Stereo cameras look out from both ends of an airport robot, at knee height, where they get kicked and sprayed with grit. Each needs a shell round its sides and back.

- Camera: 90 x 25 x 25, with rounded ends. In its back are two M3 threads, 5 deep, at ±22.5 from its middle. Its cable leaves the back at 36.
- It is screwed through the shell to a 4 mm steel plate, with M3 x 10 screws from behind. The plate offers 116 x 64, centred on the camera, and has an 8 mm hole at its middle and another for the cable.
- A 1.5 mm front plate closes the shell, save for three open 20 mm holes before the lenses, at its middle and at ±28. It is held by four 2.9 mm tapping screws at ±47 and ±14, and must not press on the camera.
- Sun, rain, -20 to 40 °C. Half of the cameras are mounted upside down, with their shells.
- 600 a year.

Six hundred shells a year with four screw bosses each suit injection moulding, provided the tool only opens and shuts. So every feature lies along one axis. ASA keeps its colour and toughness in sunlight.

The shell is an open box of 108 x 42 x 30 mm with 3 mm walls and 1 degree of draft, narrowing toward the back. The camera stands on the 3 mm floor and ends 2 mm behind the front plate. An M3 x 10 screw passes 4 mm of steel and 3 mm of floor, and still has 3 mm of thread in the camera, so two screws hold both parts.

The four bosses are about 8 mm thick. Solid, they would sink and warp the 3 mm walls. They are cored from behind for 24 mm, which leaves 6 mm of full grip for the tapping screws.

The sprue stands in the middle of the back, where its scar enters the plate's hole. The outer back edges are rounded to 4.5 mm.

Rain comes in through the front plate's eye holes. Without a drain, water would stand 8 mm deep, up to the holes' lower edges, and reach 2.5 mm up the camera. So each long wall has a notch in the middle of its front edge, 8 mm wide and 4 mm deep, and the shell drains either way up. The notches are half-round, which leaves no sharp corner where a kick could start a crack. They are open toward the front, so the tool still only opens and shuts.

The model, in FreeCAD:

```python
"""Camera housing."""

import math

import FreeCAD as App
import Part
from FreeCAD import Vector


def both(spots):
    """The spots and their mirror images across the first coordinate."""
    return [(side * a, b) for a, b in spots for side in (1, -1)]


CLEAR = {3: 3.4, 4: 4.5, 5: 5.5, 6: 6.6, 8: 9, 10: 11}  # clearance holes
HOUSING = (108, 42, 30)
HOUSING_DRAFT = 1
BEZEL_GRIP = 6
BEZEL_SCREWS = both([(47, 14), (47, -14)])
CAMERA_SCREWS = both([(22.5, 0)])
CAMERA_LEAD = 36


def holes(d, spots):
    return [Part.makeCylinder(d / 2, HOUSING[2] + 2, Vector(x, y, -1)) for x, y in spots]


def oblong(w, h, radius, z):
    x, y = w / 2, h / 2
    a, b = x - radius, y - radius
    up = Vector(0, 0, 1)
    return Part.Wire([
        Part.makeLine(Vector(x, -b, z), Vector(x, b, z)),
        Part.makeCircle(radius, Vector(a, b, z), up, 0, 90),
        Part.makeLine(Vector(a, y, z), Vector(-a, y, z)),
        Part.makeCircle(radius, Vector(-a, b, z), up, 90, 180),
        Part.makeLine(Vector(-x, b, z), Vector(-x, -b, z)),
        Part.makeCircle(radius, Vector(-a, -b, z), up, 180, 270),
        Part.makeLine(Vector(-a, -y, z), Vector(a, -y, z)),
        Part.makeCircle(radius, Vector(a, -b, z), up, 270, 360),
    ])


def housing_form(inset=0):
    w, h, radius = HOUSING[0] - 2 * inset, HOUSING[1] - 2 * inset, 12 - inset
    draft = (HOUSING[2] - inset) * math.tan(math.radians(HOUSING_DRAFT))
    bottom = oblong(w - 2 * draft, h - 2 * draft, radius - draft, inset)
    top = oblong(w, h, radius, HOUSING[2])
    form = Part.makeLoft([bottom, top], True, True)
    edges = [e for e in form.Edges if e.CenterOfMass.z < inset + 0.01]
    return form.makeFillet(1.5 if inset else 4.5, edges)


# The cavity leaves the bosses for the bezel's screws standing
bosses = [Part.makeCone(4, 3.7, HOUSING[2] - 2, Vector(x, y, 2)) for x, y in BEZEL_SCREWS]
cavity = housing_form(3).cut(bosses)
housing = housing_form().cut(cavity)

# The bosses for the bezel's screws are cored from behind
cores = [Part.makeCone(2.6, 2.3, HOUSING[2] - BEZEL_GRIP, Vector(x, y, 0)) for x, y in BEZEL_SCREWS]
housing = housing.cut(cores)

housing = housing.cut(
    holes(2.3, BEZEL_SCREWS)
    + holes(CLEAR[3], CAMERA_SCREWS)
    + holes(8, [(CAMERA_LEAD, 0)])
)

# half-round drain notches in both long walls
notches = Part.makeCylinder(8 / 2, HOUSING[1] + 2, Vector(0, -HOUSING[1] / 2 - 1, HOUSING[2]), Vector(0, 1, 0))
housing = housing.cut(notches)

result = housing.removeSplitter()
Part.show(result)
```
